The bottom half of a 250 mm spherical float, proof tested at 15 bar; six a year. Heights count up from the ball's centre, angles from +x.

- Upper half: meets it at 0 with a 216 mm locating bore, 8 mm deep, and twelve M4 screws on 242 mm, down to -6; must seal.
- Piston cylinder: 46 mm body through the bottom, flange against a flat at -106, six M4 screws on 63 mm from 30°.
- Four M5 posts at x, y = ±24 stand at -88; each pulls 625 N up.
- Guide rod: 6 mm pin, 5 mm long, at x = -30, also at -88.
- Four M5 legs from below on 88 mm from 0°.
- Two M10x1 fittings from below at 63 mm radius, -55° and 125°: 22 mm across, 21 mm stems, 5 mm lock nuts inside.
- Seepage must collect at a probe.
- Sea water.

The shell needs a round seal face, a true bore and many threads, and only six are made a year, so I turn it from 6061 billet and mill the rest. The wall is 5 mm; at 15 bar it carries 1.5 x 125 / (2 x 5) = 19 MPa.

The floor is 18 mm thick, from -106 to -88. Posts and guide rod enter from above, cylinder screws and legs from below, and all their holes are blind, so none is a leak path. A 152 mm boss gives all the outside fittings one flat face.

A gutter 4 mm deep runs round the middle of the floor. It collects seepage for the probe and thins the floor to 14 mm at the two fittings, which leaves 7 mm of stem for each lock nut.

At the seam a 215.9 mm lip centres the upper half. The seal groove is 2.7 mm deep for 3.53 mm cord and lies inside the screw circle, so the screw holes need no seals. The rim is thickened inward behind the threads.

CAD program (CadQuery, mm):

```python
"""Lower shell."""

import math
import cadquery as cq

PITCH = {2: 0.4, 3: 0.5, 4: 0.7, 5: 0.8, 8: 1.25}  # ISO 261 coarse threads
SPIGOT_PLAY = 0.05  # H8/f7, off the shaft
HULL_R = 125
WALL = 5
INNER_R = HULL_R - WALL
SEAM_BREAK = 0.4
SEAM_R = math.sqrt(HULL_R**2 - SEAM_BREAK**2)
SEAM_LINE_Z, SEAM_LINE_W, SEAM_LINE_DEPTH = -3, 0.9, 0.4
SEAM_SCREWS, SEAM_CIRCLE = 12, 242
SEAM_TAP = 8
LIP_D, LIP_BORE, LIP_H = 216, 210, 5
GROOVE_D, GROOVE_W, GROOVE_DEPTH = 222, 4.7, 2.7
LOWER_FLANGE_Z, LOWER_BELT_D, LOWER_BELT_Z = -6, 234, -21
BOSS_D, BOSS_Z, BOSS_BLEND = 152, -106, 2
FLOOR_Z = -88  # leaves 5 mm of metal or more over every drill point
GUTTER_Z, GUTTER_INNER_D, GUTTER_OUTER_D = -92, 102, 152  # round the thick middle of the floor; seepage runs into it
FLOOR_TAP = 9.8
PORT_THREAD = 10
LEGS = 4
LEG_CIRCLE = 88
LEG_TAP = 10.3
PORT_R = 63
PINGER_ANGLE = -55
VALVE_ANGLE = PINGER_ANGLE + 180
GLAND_D = 46
GLAND_SCREWS, GLAND_CIRCLE = 6, 63
GUIDE_X = -30
GUIDE_END_D = 6
GUIDE_END_H = 5
POST_AT = 24
LEAD_IN = 0.6


def ring_of(count, circle, start=0):
    """Evenly spaced places on a bolt circle."""
    return [(circle / 2 * math.cos(a), circle / 2 * math.sin(a)) for a in (math.radians(start + 360 * k / count) for k in range(count))]


def square_of(half, x=0):
    return [(x + i * half, j * half) for i, j in ((1, 1), (-1, 1), (-1, -1), (1, -1))]


SEAM_PLACES = ring_of(SEAM_SCREWS, SEAM_CIRCLE)
GLAND_PLACES = ring_of(GLAND_SCREWS, GLAND_CIRCLE, 30)
LEG_PLACES = ring_of(LEGS, LEG_CIRCLE)
POST_PLACES = square_of(POST_AT)
PINGER_AT, VALVE_AT = (ring_of(1, 2 * PORT_R, angle)[0] for angle in (PINGER_ANGLE, VALVE_ANGLE))


def across(radius, known):
    """The other coordinate of a point on a circle about the centre."""
    return math.sqrt(radius**2 - known**2)


def band(inner, outer, low, high):
    """A ring, or the room of a groove."""
    return cq.Workplane("XY", origin=(0, 0, low)).circle(outer / 2).circle(inner / 2).extrude(high - low)


def rims(body, *places):
    """The circular edges about the axis at each (diameter, height)."""
    return body.edges("%CIRCLE").filter(
        lambda e: any(abs(2 * e.radius() - d) < 0.005 and (e.Center() - cq.Vector(0, 0, z)).Length < 0.005 for d, z in places))


def on_face(body, z, places, down=False):
    """Places on a face at that height which looks up, or down."""
    side = -1 if down else 1
    plane = cq.Plane(origin=(0, 0, z), xDir=(1, 0, 0), normal=(0, 0, side))
    return body.copyWorkplane(cq.Workplane(plane)).pushPoints([(x, side * y) for x, y in places])


def tapped(places, d, depth):
    """A blind thread, drilled on by a pitch and a half."""
    return places.cboreHole(d - PITCH[d], d, depth, depth + 1.5 * PITCH[d])


boss_top, floor_r, belt_end = -across(HULL_R, BOSS_D / 2), across(INNER_R, FLOOR_Z), -across(INNER_R, LOWER_BELT_D / 2)
lip_d = LIP_D - 2 * SPIGOT_PLAY
arc_z = -60  # a height that both spherical walls pass through
shell = (
    cq.Workplane("XZ")
    .moveTo(SEAM_R, -SEAM_BREAK)
    .threePointArc((across(HULL_R, arc_z), arc_z), (BOSS_D / 2, boss_top))
    .lineTo(BOSS_D / 2, BOSS_Z)
    .lineTo(GLAND_D / 2, BOSS_Z)
    .lineTo(GLAND_D / 2, FLOOR_Z)
    .lineTo(floor_r, FLOOR_Z)
    .threePointArc((across(INNER_R, arc_z), arc_z), (LOWER_BELT_D / 2, belt_end))
    .lineTo(LOWER_BELT_D / 2, LOWER_BELT_Z)
    .lineTo(LIP_BORE / 2, LOWER_FLANGE_Z)
    .lineTo(LIP_BORE / 2, LIP_H)
    .lineTo(lip_d / 2, LIP_H)
    .lineTo(lip_d / 2, 0)
    .lineTo(HULL_R - SEAM_BREAK, 0)
    .close()
    .revolve(360, (0, 0, 0), (0, 1, 0))
)
shell = rims(shell, (BOSS_D, boss_top)).fillet(BOSS_BLEND)
shell = rims(shell, (BOSS_D, BOSS_Z), (GLAND_D, FLOOR_Z), (LIP_BORE, LIP_H)).chamfer(0.5)
shell = rims(shell, (lip_d, LIP_H), (GLAND_D, BOSS_Z)).chamfer(1)
shell = (
    shell
    .cut(band(2 * (HULL_R - SEAM_LINE_DEPTH), 2 * HULL_R + 2, SEAM_LINE_Z - SEAM_LINE_W, SEAM_LINE_Z))
    .cut(band(GROOVE_D, GROOVE_D + 2 * GROOVE_W, -GROOVE_DEPTH, 0))
    .cut(band(GUTTER_INNER_D, GUTTER_OUTER_D, GUTTER_Z, FLOOR_Z))
)
shell = tapped(on_face(shell, 0, SEAM_PLACES), 4, SEAM_TAP)
shell = tapped(on_face(shell, FLOOR_Z, POST_PLACES), 5, FLOOR_TAP)
shell = on_face(shell, FLOOR_Z, [(GUIDE_X, 0)]).cskHole(GUIDE_END_D, GUIDE_END_D + LEAD_IN, 90, GUIDE_END_H + 1)
shell = on_face(shell, FLOOR_Z, [(GUIDE_X, 0)]).hole(GUIDE_END_D - 0.2, GUIDE_END_H + 2)
shell = tapped(on_face(shell, BOSS_Z, GLAND_PLACES, down=True), 4, FLOOR_TAP)
shell = tapped(on_face(shell, BOSS_Z, LEG_PLACES, down=True), 5, LEG_TAP)
shell = on_face(shell, BOSS_Z, [PINGER_AT, VALVE_AT], down=True).hole(PORT_THREAD, GUTTER_Z - BOSS_Z)

result = shell
```
